A flipper is a short tracked arm at a robot's corner. This part is its outer side and its only link from drive to tip. Datum: the drive's axis, x along the flipper; twenty a year.

The drive ends in a steel foot 33 mm across, with four M4 threads on a 12 mm radius at 0 and 90 degrees, and four 4 mm dowels on a 10 mm radius at 45. A 12 mm shaft end comes through its middle. The drive slips at 110 N m, or at 125 N m at most. Rubble may push the tip sideways with 230 N.

The tip wheel's axle, thread M5, is at x = 195 and needs ±1.5 mm for tensioning. Two spacers with M4 threads stand at x = 76 and 111. Two belt rails have M3 threads at (50.1, ±55.7), (94.1, ±56.4) and (138.1, ±57.2). The belt runs just inboard, and its cleats reach 77.7 mm from the drive's axis and 80.9 mm from the tip's. They must touch the ground first.

Torque first: 125 N m through four dowels at 10 mm is 3,125 N each. On 4 mm of plate that presses with 3,125 / (4 × 4) = 195 MPa, so the dowels drive and the screws only clamp.

The side push decides the material. If only the foot's 33 mm width carried it, 230 N × 178.5 mm on 33 × 4² / 6 = 88 mm³ would give 467 MPa. That is beyond 6061 but within 7075-T6. So it is 4 mm 7075, laser-cut, with the dowel holes reamed together with the foot.

The outline widens from 122 to 132 mm and follows the belt's two runs. It overlaps the belt's teeth and backs both rails, yet stays more than 10 mm inside the cleats' tips. It ends in a rounded point at the tip, well behind the belt's nose.

The axle's screw sits in a slot 5.5 mm wide with 3 mm of travel, where the belt is tensioned. Just past the foot's edge, where the side push bends the plate hardest, it has no hole. If again only the foot's 33 mm width carried the push, an 8 mm one at x = 25 would leave 25 mm of it, and 230 N × 170 mm on 25 × 4² / 6 = 66.7 mm³ would give 586 MPa. That is beyond the 500 MPa or so at which 7075-T6 yields, and no need above asks for a hole there.

The model, in build123d:

```python
"""Flipper plate."""

from functools import cache
from math import asin, cos, degrees, pi, radians, sin
from build123d import *

CLEARANCE = {2.5: 2.9, 3: 3.4, 4: 4.5, 5: 5.5, 6: 6.6}
DOWEL_D = 4
BELT_PITCH = 10
PULLEY_TEETH, TIP_TEETH = 40, 42
PITCH_R = PULLEY_TEETH * BELT_PITCH / (2 * pi)
TIP_PITCH_R = TIP_TEETH * BELT_PITCH / (2 * pi)
PULLEY_R = 62.7
TOOTH_H = 2.5
SHAFT_END_D = 12
CLUTCH_DOWEL_R = 10
PLATE_T = 4
FLIPPER_L = 195
TENSION_TRAVEL = 3
PLATE_OUTLINE = ((-24, 0, 14), (12, -61, 2), (178, -66, 2), (223, 0, 18), (178, 66, 2), (12, 61, 2))      # x, y, corner radius
FLIPPER_HUB_SCREW_R = 12
SPACERS_X = (76, 111)
RAIL_X = 95
RAIL_H = 10
RAIL_HOLES = (-44, 0, 44)
BELT_SLOPE = degrees(asin((TIP_PITCH_R - PITCH_R) / FLIPPER_L))
UP = Vector(0, 0, 1)
HANGING = (Align.CENTER, Align.CENTER, Align.MAX)


def polar(r, angle, centre=(0, 0)):
    return (centre[0] + r * cos(radians(angle)), centre[1] + r * sin(radians(angle)))


def pattern(r, count, start=0, centre=(0, 0)):
    return [polar(r, start + 360 * k / count, centre) for k in range(count)]


def on(z, points):
    return [(x, y, z) for x, y in points]


def mouths(points, way):
    return [Location(Plane(origin=p, z_dir=way)) for p in points]


def drilled(points, d, depth, way=UP):
    """Holes that open toward way."""
    with Locations(*mouths(points, way)):
        Cylinder(d / 2, depth, align=HANGING, mode=Mode.SUBTRACT)


def outline(corners):
    """A polygon of (x, y, corner radius)."""
    with BuildSketch() as shape:
        Polygon(*[c[:2] for c in corners], align=None)
        for x, y, radius in corners:
            if radius:
                fillet(shape.vertices().sort_by_distance((x, y, 0))[0], radius)
    return Sketch([f if f.normal_at().Z > 0 else -f for f in shape.faces()])


SHAFT_END_HOLE = SHAFT_END_D + 0.5
CLUTCH_SCREWS, CLUTCH_DOWELS = pattern(FLIPPER_HUB_SCREW_R, 4), pattern(CLUTCH_DOWEL_R, 4, 45)
RAIL_PLACES = [Rot(0, 0, hand * BELT_SLOPE) * Pos(RAIL_X, hand * (PULLEY_R - TOOTH_H - 0.3 - RAIL_H / 2)) for hand in (-1, 1)]
RAIL_SCREWS = [((place * Pos(x, 0)).position.X, (place * Pos(x, 0)).position.Y) for place in RAIL_PLACES for x in RAIL_HOLES]


def tension_slot(thickness):
    """Under the head of the tip axle's screw; the belt's tension is set here."""
    with BuildSketch() as slot:
        with Locations((FLIPPER_L, 0)):
            SlotCenterToCenter(TENSION_TRAVEL, CLEARANCE[5])
    extrude(slot.sketch, thickness, mode=Mode.SUBTRACT)


@cache
def make_flipper_plate():
    """The clutch drives it by four dowels."""
    with BuildPart() as part:
        extrude(outline(PLATE_OUTLINE), PLATE_T)
        drilled([(0, 0, PLATE_T)], SHAFT_END_HOLE, PLATE_T)
        drilled(on(PLATE_T, CLUTCH_DOWELS), DOWEL_D, PLATE_T)
        drilled(on(PLATE_T, CLUTCH_SCREWS + [(x, 0) for x in SPACERS_X]), CLEARANCE[4], PLATE_T)
        tension_slot(PLATE_T)
        drilled(on(PLATE_T, RAIL_SCREWS), CLEARANCE[3], PLATE_T)
    return part.part


result = make_flipper_plate()
```
